- Job: carries two oil lines at 32 MPa from a fixed swivel body to a valve that turns with a crusher's frame.
- Datum: top of the bracket's base, on the slewing axis, Z up.
- Body: 100.4 mm bore from Z −40 to 113; galleries 24 mm high at Z 40 and 80; rod-type seals for a 100 mm shaft at Z 20, 60 and 100.
- A retaining disc with four M8 bolts at radius 36 runs on the body's shoulder at Z 113 and carries the hanging weight.
- Valve: bolts on at Z −150 with four M12 screws at (±46, ±40). Its 25 mm oil ways are at (17, −20) and (−17, 20), each sealed by an O-ring in the valve's own face, in a groove 39 mm across.
- Drive: a plate from Z −107 to −99, with a slot 120.6 mm wide.
- Assembly: the spindle, already in its body, goes down through a 170 mm hole in the bracket's base; the valve is bolted on afterwards, from below.
- 150 a year.

Seals decide the upper half and the valve decides the lower. I turn the spindle from C45 bar. The 100 mm stem is ground, hard chromed and polished where the seals run.

The foot is 160 mm across, so it passes the 170 mm hole and still holds the valve's screws. Two flats, 120 mm apart, run from Z −150 to −92. They fit the drive slot with 0.6 mm play, so the frame turns the spindle without forcing it sideways.

Two 25 mm ways are drilled straight up from the foot, one to each gallery, and meet 24 mm cross holes. Those open in reliefs 97 mm across with 4 mm ramps, so a seal slides over them during assembly without touching a hole's edge. The wall outside each way is still 9.8 mm there.

The stem ends at Z 113.2, 0.2 mm above the shoulder, so the bolted disc can't clamp the body.

The part in FreeCAD (millimetres):

```python
"""Swivel spindle."""

import math
import FreeCAD as App
import Part
from FreeCAD import Vector


def sin(angle):
    return math.sin(math.radians(angle))


def cos(angle):
    return math.cos(math.radians(angle))


def tan(angle):
    return math.tan(math.radians(angle))


def polar(radius, angle):
    return radius * cos(angle), radius * sin(angle)


M8 = (8, 1.25, 6.8)
M12 = (12, 1.75, 10.2)
SWIVEL_SPIGOT = 40
SWIVEL_PORTS = [(40, 180), (80, 0)]
STEM_D = 100
STEM_TOP = 113.2
RETAINER_BOLTS = [polar(36, angle) for angle in range(0, 360, 90)]
SPINDLE_D, SPINDLE_FLATS, SPINDLE_FLAT_LENGTH, SPINDLE_BOTTOM = 160, 120, 58, -150
SPINDLE_WAYS, MAIN_WAY_D, CROSS_WAY_D = [(17, -20), (-17, 20)], 25, 24  # the closing and the opening line
STEM_RELIEF_D, STEM_RELIEF_HALF, STEM_RAMP = 97, 13, 4  # the seals pass over the cross holes in these reliefs, and leave them over ramps
VALVE_SCREWS = [(x, y) for x in (-46, 46) for y in (-40, 40)]
UP = Vector(0, 0, 1)
DOWN = Vector(0, 0, -1)


def flipped(corners):
    return [(-x, z) for x, z in reversed(corners)]


def prism(corners, reach):
    """An outline drawn out to both sides of its plane."""
    points = [Vector(x, -reach, z) for x, z in corners]
    face = Part.Face(Part.makePolygon(points + points[:1]))
    return face.extrude(Vector(0, 2 * reach, 0))


def turned(profile):
    """A solid of revolution about Z; the profile lists (diameter, z)."""
    points = [Vector(d / 2, 0, z) for d, z in profile]
    face = Part.Face(Part.makePolygon(points + points[:1]))
    return face.revolve(Vector(0, 0, 0), Vector(0, 0, 1), 360)


def hole(at, along, d, depth):
    return {"at": at, "along": along, "d": d, "depth": depth}


def tapped(at, along, thread, length, depth=None):
    """A tapped hole; without a depth it is drilled three pitches past its thread."""
    major, pitch, core = thread
    return {**hole(at, along, core, depth or math.ceil(length + 3 * pitch)), "tap": major, "tap_depth": length}


def drilled(holes):
    """What drills with a point of 118 degrees, and taps after them, take away."""
    cuts = []
    for h in holes:
        d, depth = h["d"], h["depth"]
        mouth = [(h["tap"], 0), (h["tap"], h["tap_depth"]), (d, h["tap_depth"])] if "tap" in h else [(d, 0)]
        cut = turned([(0, 0), *mouth, (d, depth), (0, depth + d / 2 / tan(59))])
        cut.Placement = App.Placement(h["at"], App.Rotation(UP, h["along"]))
        cuts.append(cut)
    return cuts


SPINDLE_SHOULDER = -SWIVEL_SPIGOT - 0.3
STEM = [
    (STEM_D - 4, STEM_TOP), (STEM_D, STEM_TOP - 5.5),
    *[(d, z + dz) for z, _ in SWIVEL_PORTS[::-1] for d, dz in ((STEM_D, STEM_RELIEF_HALF + STEM_RAMP), (STEM_RELIEF_D, STEM_RELIEF_HALF), (STEM_RELIEF_D, -STEM_RELIEF_HALF), (STEM_D, -STEM_RELIEF_HALF - STEM_RAMP))],
    (STEM_D, SPINDLE_SHOULDER),
]
SPINDLE_FOOT = [(SPINDLE_D - 4, SPINDLE_BOTTOM), (SPINDLE_D, SPINDLE_BOTTOM + 2), (SPINDLE_D, SPINDLE_SHOULDER)]

SPINDLE_HOLES = []
for (z, _), (x, y) in zip(SWIVEL_PORTS, SPINDLE_WAYS):
    SPINDLE_HOLES.append(hole(Vector(x, y, SPINDLE_BOTTOM), UP, MAIN_WAY_D, z + 6 - SPINDLE_BOTTOM))
    outward = Vector(x, y, 0).normalize()
    SPINDLE_HOLES.append(hole(outward * (STEM_D / 2) + Vector(0, 0, z), outward * -1, CROSS_WAY_D, STEM_D / 2 - 28))
SPINDLE_HOLES += [tapped(Vector(x, y, SPINDLE_BOTTOM), UP, M12, 29) for x, y in VALVE_SCREWS]
SPINDLE_HOLES += [tapped(Vector(x, y, STEM_TOP), DOWN, M8, 13) for x, y in RETAINER_BOLTS]

spindle = turned([(0, STEM_TOP), *STEM, *SPINDLE_FOOT[::-1], (0, SPINDLE_BOTTOM)])
flat, top = SPINDLE_FLATS / 2, SPINDLE_BOTTOM + SPINDLE_FLAT_LENGTH
beside = [(flat - 2, SPINDLE_BOTTOM), (flat, SPINDLE_BOTTOM + 2), (flat, top), (SPINDLE_D, top), (SPINDLE_D, SPINDLE_BOTTOM)]
for corners in (beside, flipped(beside)):
    spindle = spindle.cut(prism(corners, SPINDLE_D))
for cut in drilled(SPINDLE_HOLES):
    spindle = spindle.cut(cut)

result = spindle.removeSplitter()
Part.show(result)
```
